At a robot's elbow the forearm turns in a fork: a reducer carries one side, and this part carries the other while letting cables through. Taking the fork's outer seat face as datum, the fork has a 63 mm bore 11.5 mm deep and six M4 holes on a 71 mm circle, in a recess 81 mm across. The turning side holds a ball bearing, 40 × 52 × 7 mm, pressed in by its outer ring, whose near face lies 13.5 mm below the datum. Five cables and hoses of up to 4 mm run along the axis and twist as the joint swings through 155°; the bearing load is up to 200 N, and 200 pieces are needed a year.

The task is a hollow stub axle, concentric with the fork's bore and as open as possible.

I turn it from 6061. Spigot, journal and bore are cut in one chucking, so the journal is true to the spigot.

The spigot is 62.92 mm in the 63 mm bore; that 0.08 mm of play lets the axle sit up to 0.04 mm off the fork's axis. The journal is 39.98 mm, so the bearing's inner ring slides on by hand; the outer ring is already pressed. A step 43.4 mm across and 2 mm high touches only the inner ring and keeps the spigot clear of the turning side.

The bore is 33 mm, which leaves a 3.5 mm wall under the bearing. At 200 N and 3.5 mm of lever that wall sees under 1 MPa, so the cables set the size, not the load. The outer mouth has a 1.5 mm chamfer so that it does not cut them.

The flange is 79 mm across and 5 mm thick, with six clearance holes for M4.

The part in build123d (millimetres):

```python
"""J3 support hub."""

from collections import namedtuple
from math import cos, radians, sin
from build123d import *

UP = (0, 0, 1)
RIGHT = (1, 0, 0)
BACK = (0, 1, 0)
ORIGIN = [(0, 0, 0)]
CUT = Mode.SUBTRACT
CLEAR = {2.5: 2.9, 3: 3.4, 4: 4.5, 5: 5.5, 6: 6.6, 8: 9, 10: 11}
LEAD_IN = 0.5
SLIP = 0.04
Reducer = namedtuple("Reducer", "flange pilot tail hub length seat thick pcd count screw hub_pcd hub_count hub_screw hub_depth nose")
SIZE_17 = Reducer(79, 63, 54, 48, 37, 22, 8, 71, 6, 4, 34, 6, 4, 8, 4)
J3_BEARING = (40, 52, 7)
BARREL_HALF = 64.5
HUB_FLANGE = 5
J3_SEAT = 78


def ring(count, pcd, start=0.0, centre=(0, 0)):
    return [(centre[0] + pcd / 2 * cos(radians(start + 360 * k / count)), centre[1] + pcd / 2 * sin(radians(start + 360 * k / count))) for k in range(count)]


def at_z(z, points):
    return [(x, y, z) for x, y in points]


def facing(spot, way, x=None):
    return Location(Plane(origin=spot, z_dir=way, x_dir=x or (BACK if abs(way[0]) > 0.9 else RIGHT)))


def turn(profile, spots=ORIGIN, way=UP, mode=Mode.ADD):
    """Revolves a profile of (radius, height) about way at each spot."""
    with BuildPart(mode=Mode.PRIVATE) as tool:
        with BuildSketch(Plane.XZ):
            Polygon(*profile, align=None)
        revolve(axis=Axis.Z)
    with Locations(*[facing(spot, way) for spot in spots]):
        add(tool.part, mode=mode)


def rod(d, low, high, spots=ORIGIN, way=UP, mode=Mode.ADD, bore=0):
    turn([(bore / 2, low), (d / 2, low), (d / 2, high), (bore / 2, high)], spots, way, mode)


def drill(d, depth, spots, way=UP):
    """Holes that open toward way."""
    rod(d, -depth, 0, spots, way, CUT)


def race(bearing):
    """Where a ball bearing's inner ring ends."""
    return bearing[0] + 0.32 * (bearing[1] - bearing[0])


def flange_holes(size, centre=(0, 0)):
    return ring(size.count, size.pcd, 45 if size.count == 4 else 0, centre)


flange = SIZE_17.flange
thick = HUB_FLANGE
spigot = SIZE_17.pilot
bearing = J3_BEARING
shoulder = J3_SEAT - BARREL_HALF
bore = 33
holes = flange_holes(SIZE_17)
screw = SIZE_17.screw

r, journal, end = spigot / 2 - SLIP, (bearing[0] - 0.02) / 2, -shoulder - bearing[2]
with BuildPart() as hub:
    turn([(bore / 2 + 1.5, thick), (bore / 2, thick - 1.5), (bore / 2, end + LEAD_IN), (bore / 2 + LEAD_IN, end), (journal - LEAD_IN, end), (journal, end + LEAD_IN), (journal, -shoulder), (race(bearing) / 2 - 0.2, -shoulder),
          (race(bearing) / 2 - 0.2, 2 - shoulder), (r - LEAD_IN, 2 - shoulder), (r, 2 + LEAD_IN - shoulder), (r, 0), (flange / 2, 0), (flange / 2, thick - LEAD_IN), (flange / 2 - LEAD_IN, thick)])
    drill(CLEAR[screw], thick, at_z(thick, holes))

result = hub.part
```
